Please design the wall that joins the two decks of the lander's core, two a year. Take the lower deck's top as z = 0; the upper deck's underside is at z = 490. A spherical tank, 970 mm in diameter and centred at z = 486, is lowered in from above. Outside, engine tubes begin 612 mm from the axis, and ten stiffening webs meet the wall at 36° steps.

Tank, fuel and upper equipment weigh about 360 kg and press down with 53 kN at 15 g. Five 16 mm fuel pipes, 72° apart, cross the wall. Each rises outward at 47° through z = 252, then levels out at z = 281. They are fitted from inside, by sliding 160 mm outward without tilting. While the tank comes down with its manifold they are pushed 9 mm further out, and then slide back into the manifold. Beside two of the pipes a cable, up to 5 mm thick, crosses the wall too, 12 mm from the pipe's axis.

A 12 mm coolant pipe runs round the inside at z = 18 and must draw 800 W from the core through this wall.

A round wall follows the tank closely and gives the coolant pipe an even seat. I make it 1,010 mm outside with 4 mm of wall, which leaves 16 mm all round the tank.

5052-H32 rolls and welds well and conducts the heat to the pipe. The sheet is laser cut flat with its openings, rolled, and closed by one seam weld.

The pipes set the openings. As a pipe slides out, its level end and then its slope pass the wall, sweeping from about z = 229, when it is pushed furthest out, to 289. A round hole for the finished pipe would block that. Five upright slots, 76 × 40 mm and centred at z = 260, let it through. They reach from z = 222 to 298, and leave 12 mm on each side of the pipe, where the cable passes.

Across the slots (π × 1,006 − 5 × 40) × 4 = 11,800 mm² remains, so 53 kN gives 4.5 MPa.

CAD program (CadQuery, mm):

```python
"""Core cylinder."""

import cadquery as cq

HALF = 18
WING_ANGLES = [-90 + 72 * k for k in range(5)]
LEG_ANGLES = [a + 2 * HALF for a in WING_ANGLES]
CORE_D = 1010
CORE_WALL = 4
CORE_H = 490
PIPE_SLOT, PIPE_SLOT_Z = (76, 40), 260


def round_tube(d, bore, length):
    return cq.Workplane("XY").circle(d / 2).circle(bore / 2).extrude(length)


cylinder = round_tube(CORE_D, CORE_D - 2 * CORE_WALL, CORE_H)

pipe_slot = (
    cq.Workplane("YZ", origin=(CORE_D / 2, 0, PIPE_SLOT_Z))
    .slot2D(*PIPE_SLOT, angle=90)
    .extrude(-2 * CORE_WALL)
)
for a in LEG_ANGLES:
    cylinder = cylinder.cut(pipe_slot.rotate((0, 0, 0), (0, 0, 1), a))

result = cylinder
```
